- The fixed socket at the end of a prosthetic forearm, in which a quick-release wrist sits. It follows the 50 mm ring size.
- z runs from the wrist seam into the forearm.
- Outside: a nylon shell that starts at z = 1, with a 50.3 mm bore down to z = 24.5, and 54 mm across at the seam. The shell flares, so this bore closes all round only to about z = 7; behind that a gap opens on one side, nearly 2 mm wide at the ring's end.
- Inside: a wrist cage, 43.95 mm across and 20 mm long, goes in from the seam. Four M3 screws along z hold it, at radius 17.5 mm and 56, 124, 236 and 304 degrees. Before it is in, its ball springs stand out to 46 mm across.
- A release button with a 5.8 mm flange moves radially at z = 4.9, at 155 degrees. It is fitted from inside.
- A 16 mm plug and its wires leave at the back.
- Load: 3 N m of bending and 30 N of pull. Sweat. 20 a year.

A plain round part under a light load: 6061, turned, then drilled and tapped, and anodised against sweat. Between the 50 mm outside and the cage, 3 mm of wall remain.

The ring is bonded in the shell. A smooth cylinder would rely on adhesion to aluminium alone, so two grooves, 3 mm wide and 0.7 deep, fill with adhesive and key it to the ring. The shell's bore is smooth, so on that side the joint still rests on adhesion to nylon; it closes all round the ring only from z = 1 to 7, over 940 mm². On these alone the pull asks 30 / 940 = 0.03 MPa and the bending 3000 / (π × 25² × 6) = 0.25, together less than 0.3 MPa; epoxy on roughened nylon holds over 1. A rim 54 mm across and 1 mm thick covers the shell's edge and sets the depth.

The cage's springs would catch on a square edge. The mouth therefore opens to 46.4 mm and tapers to 44 over 3 mm, which presses them in as the cage slides home. At the back a 4 mm floor takes the four M3 threads; its 28 mm opening passes plug and wires. The button's hole is 6 mm, wide enough for its flange, so the flange moves within the ring's wall. This hole reaches z = 7.9 and would cut 1.9 mm into a groove that started at z = 6: adhesive would run in and could jam the button. The first groove therefore lies at z = 9 to 12, which leaves 1.1 mm of land beside the hole; what still squeezes into the hole is wiped out before it sets.

The part in build123d (millimetres):

```python
"""Wrist ring. Two grooves key the bond to the forearm; the coned mouth presses the cage's springs in."""

import math
from collections import namedtuple
from build123d import *

Bore = namedtuple("Bore", "at along d depth kind blind sink", defaults=("drill", False, 0))  # kind: drill, ream, tap or flat (flat floor)
DOWN = (0, 0, -1)


def polar(radius, degrees, centre=(0, 0)):
    return centre[0] + radius * math.cos(math.radians(degrees)), centre[1] + radius * math.sin(math.radians(degrees))


def axial(points, z, along, *sizes, **more):
    """Holes along Z that start at height z."""
    return [Bore((*p, z), along, *sizes, **more) for p in points]


def radial(radius, angles, z, *sizes, **more):
    """Holes toward the Z axis that start at a radius."""
    return [Bore((*polar(radius, a), z), (*polar(-1, a), 0), *sizes, **more) for a in angles]


EDGE = 0.3
PITCH = {2: 0.4, 2.5: 0.45, 3: 0.5, 4: 0.7, 5: 0.8, 6: 1, 10: 1.5}
WRIST_D = 54
WRIST_RING_D = 50
CAGE_D = 44
CAGE_LENGTH = 20
BAYONET_ROW = 4.9
CAGE_SCREWS = [polar(17.5, a) for a in (56, 124, 236, 304)]
WRIST_RING_HOLES = axial(CAGE_SCREWS, CAGE_LENGTH + 4, DOWN, 3, 4, "tap")
BUTTON_ANGLE = -25
BUTTON_FLANGE = 5.8
BUTTON_HOLE = radial(WRIST_RING_D / 2, [180 + BUTTON_ANGLE], BAYONET_ROW, BUTTON_FLANGE + 0.2, 4)


def steps(z, *lands):
    """Corners (diameter, z) of a stepped face that starts at z; each land is a diameter and the z where it ends."""
    corners = []
    for d, end in lands:
        corners += [(d, z), (d, end)]
        z = end
    return corners


def half_section(outside, inside=None, edge=EDGE, sharp=()):
    """Half section of a turned piece from its outer and inner corners, both with z rising. Square outer corners are chamfered, but not at the heights in sharp."""
    inside = inside or [(0, outside[0][1]), (0, outside[-1][1])]
    corners = [Vector(d / 2, z) for d, z in outside + inside[::-1]]
    points = []
    for before, corner, after in zip(corners[-1:] + corners, corners, corners[1:] + corners[:1]):
        a, b = corner - before, after - corner
        if corner.X and abs(a.dot(b)) < 1e-9 and a.cross(b).Z > 0 and min(a.length, b.length) > 2.4 * edge > 0 and corner.Y not in sharp:
            points += [corner - a.normalized() * edge, corner + b.normalized() * edge]
        else:
            points.append(corner)
    with BuildSketch(Plane.XZ) as section:
        Polygon(*points, align=None)
    return section.sketch


def seat(bore, lift=0.0):
    """The mouth of a hole, with Z pointing out of it."""
    return Plane(Vector(bore.at) - Vector(bore.along) * lift, z_dir=-Vector(bore.along)).location


def drill(bores):
    """Cuts holes in the piece being built. A blind thread has its tap drill three pitches deeper."""
    for bore in bores:
        wall = [(bore.sink / 2 + 0.5, 0.5), (bore.d / 2, (bore.d - bore.sink) / 2)] if bore.sink else [(bore.d / 2, 0.01)]
        wall.append((bore.d / 2, -bore.depth))
        if bore.blind and bore.kind == "tap":
            core = (bore.d - PITCH[bore.d]) / 2
            wall += [(core, -bore.depth), (core, -bore.depth - 3 * PITCH[bore.d])]
        point = wall[-1][0] * 0.6 if bore.blind and bore.kind != "flat" else 0
        outline = Wire.make_polygon([(r, 0, z) for r, z in [(0, wall[0][1]), *wall, (0, wall[-1][1] - point)]])
        add(Solid.revolve(Face(outline), 360, Axis.Z).moved(seat(bore)), mode=Mode.SUBTRACT)


end, groove = CAGE_LENGTH + 4, WRIST_RING_D - 1.4
with BuildPart() as ring:
    # the first groove starts behind the button's hole, so that it doesn't open into it
    revolve(half_section(steps(0, (WRIST_D, 1), (WRIST_RING_D, 9), (groove, 12), (WRIST_RING_D, 14), (groove, 17), (WRIST_RING_D, end)),
                         [(CAGE_D + 2.4, 0)] + steps(3, (CAGE_D, CAGE_LENGTH), (28, end))), Axis.Z)
    drill(WRIST_RING_HOLES + BUTTON_HOLE)

result = ring.part
```
